A gas spring helps to lift a hopper's lid, and this part joins its upper end to the lid. One per machine, 300 a year.

The lid is 1.5 mm stainless 304 with its back edge turned down 28 mm. The spring lies behind that edge. Its M6 ball stud must sit 8.5 mm above the lid's top face, 50 mm in from the left edge. The ball's centre stands 9 mm behind this part. The stud's nut, 10 mm across flats, goes on the front side, over the lid.

The spring pushes with 120 N, nearly along the lid's back edge when shut, and swings about the ball as the lid opens. Water and meat juice reach the place, and hands wipe over it.

The stud's nut needs space above the lid, so a flat plate stands up from the turned-down edge. Its 6.5 mm hole is 8.5 mm over the lid, which leaves almost 3 mm under the nut's corners.

The outline is a teardrop: 8 mm radius round the stud and 12 mm at the lower end, 22 mm apart. The wider end lies wholly on the 28 mm edge and gives the weld length, and there are no corners to catch a cloth.

With the ball 9 mm off the face, 120 N acts 10.5 mm from the plate's middle, a moment of 1.26 N m. It twists the plate when the lid is shut and mostly bends it when the lid is open. At 3 mm thick and 19 mm wide, bending gives about 44 MPa. The lid's own 1.5 mm sheet would see four times as much.

It is laser-cut from 304, tumbled to round the edges, and welded on flat, without a bend.

The model, in CadQuery:

```python
"""Spring lug. The stud's hole is at the origin; with the lid shut, y points down and z backward, to the ball."""

import math
import cadquery as cq

SKIN = 3
BALL_STUD_HOLE = 6.5
SPRING_LUG = 22


def polar(r, *angles):
    return [(r * math.cos(math.radians(a)), r * math.sin(math.radians(a))) for a in angles]


def teardrop(plane, r, lug, drop):
    """A boss and a smaller lug below it, joined by their tangents."""
    a = math.degrees(math.asin((r - lug) / drop))
    (p, q), (u, v) = polar(r, -a, 180 + a), [(x, y - drop) for x, y in polar(lug, -a, 180 + a)]
    return (
        plane.moveTo(*p)
        .threePointArc((0, r), q)
        .lineTo(*v)
        .threePointArc((0, -drop - lug), u)
        .close()
    )


lug = (
    teardrop(cq.Workplane("XY", origin=(0, SPRING_LUG, 0)), 12, 8, SPRING_LUG)
    .moveTo(0, -SPRING_LUG)
    .circle(BALL_STUD_HOLE / 2)
    .extrude(SKIN)
)

result = lug
```
